On each rear axle of a small indoor race car, this gear takes the drive from a brass pinion of 17 teeth, module 0.6, 20 degrees, at 25.5 mm centres, and turns the wheel four times slower with up to 0.09 N m. Measured outward from the axle bearing's inner ring (6 to 6.8 mm outside diameter), the pinion's teeth lie from 3.4 to 8.4 mm, a spacer of 7 mm diameter follows the gear at 10.4 mm plus 0.4 mm of end play, and the 4.99 mm axle has a flat, 2 mm from its axis, from 2.4 mm outward. The axle runs 32.5 mm above the floor, of which 10 mm must stay free; there is no lubrication, and 2,000 are needed a year.

The ratio gives 68 teeth and a tip radius of 21 mm, which leaves 11.5 mm above the floor. Acetal runs dry against brass and moulds accurately, and 2,000 a year carry a tool.

At 0.09 N m the teeth see 0.09 / 0.0204 = 4.4 N. On a 4.5 mm face that is about 4 MPa at the root.

The flat is the harder spot, since only one edge of it pushes. The hub therefore runs on past the teeth and gives 7 mm of flat, which holds the edge pressure to about 17 MPa; with the face width alone it would be 27.

A 2 mm web joins the 8.6 mm hub to the toothed ring, so no thick mass shrinks unevenly. Six 7 mm holes lighten it. The hub's inner end narrows to 6.4 mm and touches only the bearing's inner ring. The gate has its own small pad beside the hub, clear of the spacer.

The model, in CadQuery:

```python
"""Spur gear. z is the distance from the middle of the car; the face of the bearing's inner ring, from which the brief measures, is at z = 46.6."""

import math
import cadquery as cq

ROOT_R = 1  # inside corners of loaded mouldings
AXLE_BORE = 5
BEARING_FLANGE_T = 0.6
AXLE_FLAT = 2
REAR_SEAT_Y = (28, 46)
MODULE = 0.6
SPUR_TEETH = 68
BACKLASH = 0.08
GEAR_Y, SPUR_W, SPUR_WEB, SPUR_RIM_D, SPUR_HUB_D, SPUR_END_Y = 50, 4.5, 2, 35.6, 8.6, 57
SPUR_HOLES, SPUR_HOLE_D, SPUR_HOLE_CIRCLE, SPUR_GATE_R = 6, 7, 22.5, 5.2


def polar(radius, degrees):
    return radius * math.cos(math.radians(degrees)), radius * math.sin(math.radians(degrees))


def gear_outline(teeth, plane):
    """Involute teeth of 20 degrees, one on the u axis."""
    pitch = MODULE * teeth / 2
    base, tip, root = pitch * math.cos(math.radians(20)), pitch + MODULE, pitch - 1.25 * MODULE

    def involute(r):
        return math.sqrt(max(r / base, 1) ** 2 - 1) - math.acos(min(base / r, 1))

    def half(r):
        return math.degrees((math.pi * MODULE / 2 - BACKLASH) / (2 * pitch) + involute(pitch) - involute(r))

    sketch = plane.moveTo(*polar(root, -half(root)))
    for a in (k * 360 / teeth for k in range(teeth)):
        sketch = (
            sketch.threePointArc(polar(pitch, a - half(pitch)), polar(tip, a - half(tip)))
            .threePointArc(polar(tip, a), polar(tip, a + half(tip)))
            .threePointArc(polar(pitch, a + half(pitch)), polar(root, a + half(root)))
            .threePointArc(polar(root, a + 180 / teeth), polar(root, a + 360 / teeth - half(root)))
        )
    return sketch.close()


start, hub, web = REAR_SEAT_Y[1] + BEARING_FLANGE_T, SPUR_HUB_D / 2, (SPUR_W - SPUR_WEB) / 2
middle = GEAR_Y + SPUR_W / 2
gear_plane = cq.Workplane("XY", origin=(0, 0, GEAR_Y))

gear = gear_outline(SPUR_TEETH, gear_plane).extrude(SPUR_W)

recess = gear_plane.circle(SPUR_RIM_D / 2).extrude(web).faces(">Z").edges().fillet(ROOT_R)
gear = gear.cut(recess).cut(recess.mirror("XY", (0, 0, middle)))

boss = (
    cq.Workplane("XZ")
    .polyline([
        (0, start),
        (3.2, start),
        (3.2, start + 0.5),
        (hub - 0.2, start + 1.2),
        (hub, GEAR_Y + web),
        (hub, SPUR_END_Y - 3),
        (hub - 0.1, SPUR_END_Y),
        (0, SPUR_END_Y),
    ])
    .close()
    .revolve(360, (0, 0, 0), (0, 1, 0))
)
gear = gear.union(boss)

# the gate's pad, clear of the spacer
gate = cq.Solid.makeCone(
    1.6, 1.5, SPUR_END_Y - middle, cq.Vector(*polar(SPUR_GATE_R, 180 / SPUR_HOLES), middle), cq.Vector(0, 0, 1)
)
gear = gear.union(cq.Workplane(obj=gate))

holes = (
    cq.Workplane("XY")
    .polarArray(SPUR_HOLE_CIRCLE / 2, 0, 360, SPUR_HOLES)
    .circle(SPUR_HOLE_D / 2)
    .extrude(SPUR_END_Y)
)
gear = gear.cut(holes)

flat = cq.Workplane("XY", origin=(AXLE_FLAT + 0.03, 0, GEAR_Y)).box(
    1, AXLE_BORE, SPUR_END_Y - GEAR_Y, centered=(False, True, False)
)
bore = gear_plane.circle(AXLE_BORE / 2 + 0.02).extrude(SPUR_END_Y - GEAR_Y).cut(flat)
gear = gear.cut(bore)

lead_in = cq.Solid.makeCone(
    AXLE_BORE / 2 + 0.08, AXLE_BORE / 2 + 0.02, GEAR_Y - start, cq.Vector(0, 0, start), cq.Vector(0, 0, 1)
)
gear = gear.cut(cq.Workplane(obj=lead_in))

result = gear
```
